The cables, air and backup battery of a floor-mounted robot enter through the rear of its cast base, and this part closes that opening and carries the connectors. Measured from the opening's middle line and the floor, the opening spans ±164 mm and 30 to 120 mm high; M6 threads stand at ±60 and ±180 mm, 19 and 131 mm high, on a flat face 410 mm wide and 145 mm high. It must hold a 10B socket (cutout 35 x 65, screws 32 x 83, flange 43 x 93 mm), a 16B socket (35 x 86, 32 x 103, 43 x 113), a battery box (74 x 74, 86 x 60, 100 x 88) and a G1/4 air union. Flanges are 4 mm thick and come with M4x8 screws. Plugs are pushed in by hand; sealing is IP54, over a flat gasket. 1,500 a year.

Four units have to share one flat face, so this is a plain plate, laser-cut from mild steel S235, then tapped, chamfered and painted. At 4 mm thick it gives the M4 screws one diameter of thread, and with the 4 mm flanges an M4x8 screw ends flush at the back.

The plate is 384 x 130 mm. It overlaps the opening by 28 mm at the sides and 20 mm above and below, which leaves room for the gasket and the eight 6.6 mm screw holes. The tall 16B socket just suits this height, with 8.5 mm left above and below its flange.

The sockets sit at -100 and -20 mm. That leaves 37 mm between their flanges, where two of the M6 screws stand. The air union is at +40 mm and the battery box at +120 mm. The union's G1/4 thread is cut straight into the plate and has about three turns, enough for a light push-in fitting.

CAD program (build123d, mm):

```python
"""Connector plate."""

from build123d import *

def grid_of(us, vs):
    return [(u, v) for u in us for v in vs]


def box_of(u0, u1, v0, v1):
    return [(u0, v0), (u1, v0), (u1, v1), (u0, v1)]


def around(centre, spots):
    return [(centre[0] + s[0], centre[1] + s[1]) for s in spots]


def window_at(centre, size):
    return around(centre, box_of(-size[0] / 2, size[0] / 2, -size[1] / 2, size[1] / 2))


SHEET = 3
G1_4 = 13.16
CLEAR = {3: 3.4, 4: 4.5, 5: 5.5, 6: 6.6, 8: 9, 10: 11, 12: 13.5, 16: 17.5, 20: 24}
REAR_PLATE = box_of(-192, 192, 10, 140)
REAR_SCREWS = grid_of((-180, -60, 60, 180), (19, 131))
SOCKET_6B, SOCKET_10B, SOCKET_16B = 70, 83, 103  # heavy-duty bulkhead housings, from screw to screw
SOCKET_CUTOUT = {SOCKET_6B: (35, 52), SOCKET_10B: (35, 65), SOCKET_16B: (35, 86)}
SOCKET_SCREWS = {size: grid_of((-16, 16), (-size / 2, size / 2)) for size in SOCKET_CUTOUT}
BASE_SOCKETS = {SOCKET_10B: (-100, 75), SOCKET_16B: (-20, 75)}  # two sizes, so that the cabinet's cables can't be swapped
BASE_AIR, BATTERY_AT = (40, 50), (120, 75)
BATTERY_CUTOUT, BATTERY_SCREWS = (74, 74), grid_of((-43, 43), (-30, 30))


def rounded(corners, radius=0):
    """A sketch of an outline; a corner may have a radius of its own as its third size."""
    with BuildSketch() as outline:
        Polygon(*(c[:2] for c in corners), align=None)
        for c in corners:
            if r := c[2] if len(c) > 2 else radius:
                fillet(outline.vertices().sort_by_distance((c[0], c[1], 0))[0], r)
    return outline.sketch


def plate(outline, holes, thickness=SHEET, radius=5, windows=()):
    """A flat plate; holes: (diameter, spots), ..."""
    with BuildPart() as part:
        with BuildSketch():
            add(rounded(outline, radius))
            for d, spots in holes:
                with Locations(*spots):
                    Circle(d / 2, mode=Mode.SUBTRACT)
            for window in windows:
                add(rounded(window, 3), mode=Mode.SUBTRACT)
        extrude(amount=thickness)
    return part.part


tapped = [s for size, at in BASE_SOCKETS.items() for s in around(at, SOCKET_SCREWS[size])] + around(BATTERY_AT, BATTERY_SCREWS)
windows = [*(window_at(at, SOCKET_CUTOUT[size]) for size, at in BASE_SOCKETS.items()), window_at(BATTERY_AT, BATTERY_CUTOUT)]

result = plate(REAR_PLATE, [(CLEAR[6], REAR_SCREWS), (4, tapped), (G1_4, [BASE_AIR])], 4, windows=windows)
```
